- Carries one side of a quadcopter's tilting camera head on its nose. One shape for both sides; 120,000 a year.
- Datum: tilt axis Z, outward from the craft's middle; Y rearwards; X up on the right, down on the left.
- Head: side at Z 13.8, wall 1.2 mm, bore 3.2 mm; tilts 80°. Side push 8 N.
- Nose: 1 mm wall at Y 14.8 with a 2.0 mm hole at X 0, Z 17.1; pocket 10.3 mm along X, out to Z 19.15.
- Right side: a 0.8 mm wire link hooks into the head and must stay in. Outer side Z 15.3; elbow moves over X 2.6 to 3.4, Y ±2.2. From the elbow the wire runs straight back along Y, through a slot in the nose's wall, to the servo; its way must stay open.
- Left side: spring coil 3.7/4.3 mm across, Z 14.55 to 17.8. Its fixed leg lies along Y, pressing towards +X at X 2.4. The head's 1.4 mm peg, 4.6 mm from the axis, tip Z 15.6, moves from 162° to 242° (X towards Y); stop it just beyond.

One ABS moulding can do both sides if each side ignores what it does not use. It is a cup 13.8 mm across with 1.0 mm walls and a 10 mm tail that fits the nose's pocket.

The head turns on a 3.0 mm trunnion with 0.1 mm of play a side, reaching 1.6 mm in, right through the wall. Crossed ribs brace its root, so 8 N acts 4.7 mm out: 37.6/2.6 = 14 MPa.

A rib beside the axis has two jobs. On the right it stands 0.15 mm outside the link and keeps it hooked in. On the left the spring's leg bears on it. The crossed ribs end at Z 17.9 and leave the coil 0.1 mm of float outwards. A short radial rib at 260° catches the peg at about 82° of tilt, so the spring stays wound during assembly.

The tail's lug takes a 1.7 x 5 mm screw with 4 mm of grip. Its pilot hole lies across the draw, so the mould needs a slide.

CAD program (build123d, mm):

```python
"""Camera cap."""

import math
from functools import cache
from build123d import *

WALL = 1.0
RIB_DRAFT = 0.7
PLAY = 0.15  # a side, between mouldings that move
UP = (Align.CENTER, Align.CENTER, Align.MIN)
SCREW_L = 5
SCREW_PILOT = 1.35
RECESS_Y = -64.5
TILT_Y = -79.3
HEAD_W = 27.6
CAP_D, CAP_IN_X, CAP_OUT_X, CAP_BEVEL, TAIL_H, TAIL_X = 13.8, 14.1, 20.4, 1.1, 10, 19
TRUNNION_D, CAP_SCREW_X = 3, 17.1
LINK_D = 0.8
LINK_X = -14.9
KEEPER = (3, -3, 4)  # a rib in each cap beside the link's elbow: its height over the axis, and its ends
SPRING_PEG_TOP = 15.6
PEG_STOP_ANGLE = 260
SPRING_SEAT_X, SPRING_SEAT_D = 17.9, 5  # crossed ribs at the trunnion's root seat the coil, and so keep its leg on the peg


def tan(degrees):
    return math.tan(math.radians(degrees))


def inset(points, by):
    """A polygon's corners with each side moved inward; by is one distance, or one for each side."""
    corners = [Vector(p) for p in points]
    sides = list(zip(corners, corners[1:] + corners[:1]))
    turn = math.copysign(1, sum(a.cross(b).Z for a, b in sides))
    normals = [Vector(0, 0, turn).cross(b - a).normalized() for a, b in sides]
    moves = by if isinstance(by, (list, tuple)) else [by] * len(corners)
    moved = []
    for k, corner in enumerate(corners):
        m, n, p, q = normals[k - 1], normals[k], moves[k - 1], moves[k]
        area = m.cross(n).Z
        moved.append((corner.X + (p * n.Y - q * m.Y) / area, corner.Y + (q * m.X - p * n.X) / area))
    return moved


def stacked(*levels):
    """A solid with straight sides through outlines, each (plane, corners) or (plane, corners, corner radius)."""
    wires = []
    for plane, corners, *radius in levels:
        face = Face(Wire.make_polygon(corners))
        wires.append(plane * (face.fillet_2d(radius[0], face.vertices()) if radius else face).outer_wire())
    return Solid.make_loft(wires, ruled=True)


def rectangle(w, h, x=0, y=0):
    return [(x - w / 2, y - h / 2), (x + w / 2, y - h / 2), (x + w / 2, y + h / 2), (x - w / 2, y + h / 2)]


def rib(plane, corners, height, draft=RIB_DRAFT):
    """An outline on a plane, raised along its normal with draft."""
    return stacked((plane, corners), (plane.offset(height), inset(corners, abs(height) * tan(draft))))


def pin(start, way, d, length):
    return Solid.make_cylinder(d / 2, length, Plane(start, z_dir=way))


def cap_body(wall=0):
    """A camera cap with its tail, or the room in it; z along the tilt axis, y to the rear."""
    r, inner, tail = CAP_D / 2 - wall, CAP_IN_X - wall, RECESS_Y - TILT_Y
    with BuildPart() as p:
        with BuildSketch(Plane.XZ):
            Polygon((0, inner), (r, inner), (r - 0.1, CAP_OUT_X - CAP_BEVEL - wall * 0.4), (r - 0.1 - CAP_BEVEL + wall * 0.6, CAP_OUT_X - wall), (0, CAP_OUT_X - wall), align=None)
        revolve(axis=Axis.Z)
        plan = rectangle(TAIL_H - 2 * wall, tail + wall, 0, (tail + wall) / 2)
        add(stacked((Plane.XY.offset(inner), plan), (Plane.XY.offset(TAIL_X - wall), inset(plan, [0, 0.08, 0, 0.08]))))
    return p.part


def cap_pilot():
    return pin((0, RECESS_Y - TILT_Y, CAP_SCREW_X), (0, -1, 0), SCREW_PILOT, SCREW_L + 0.2)


@cache
def make_camera_cap():
    tail = RECESS_Y - TILT_Y
    with BuildPart() as p:
        add(cap_body())
        add(cap_body(WALL), mode=Mode.SUBTRACT)
        with Locations((0, 0, HEAD_W / 2 - 1.6)):  # trunnion
            Cylinder(TRUNNION_D / 2, CAP_OUT_X - WALL / 2 - HEAD_W / 2 + 1.6, align=UP)
        chamfer(p.edges().sort_by(Axis.Z)[0], 0.3)
        with Locations((0, tail - 3, CAP_SCREW_X - 1.6)):  # screw lug
            Box(3.4, 6, TAIL_X - WALL / 2 - CAP_SCREW_X + 1.6, align=UP)
        # The keeper rib, the stop for the head's peg, and the spring's seat
        x, y0, y1 = KEEPER
        roof, keeper, stop = CAP_OUT_X - WALL / 2, -LINK_X + LINK_D / 2 + PLAY, SPRING_PEG_TOP - 0.9
        add(rib(Plane.XY.offset(keeper), rectangle(WALL, y1 - y0, x - 0.1, (y0 + y1) / 2), roof - keeper, -0.5))
        add(rib(Plane.XY.offset(stop).rotated((0, 0, PEG_STOP_ANGLE)), rectangle(2.8, WALL, CAP_D / 2 - 2), roof - stop - 0.4, -0.5))
        add([rib(Plane.XY.offset(SPRING_SEAT_X).rotated((0, 0, angle)), rectangle(SPRING_SEAT_D, WALL), roof - SPRING_SEAT_X, -RIB_DRAFT) for angle in (0, 90)])
        add([cap_pilot(), pin((0, 0, HEAD_W / 2 - 2), (0, 0, 1), 1.2, 7)], mode=Mode.SUBTRACT)
    return p.part


result = make_camera_cap()
```
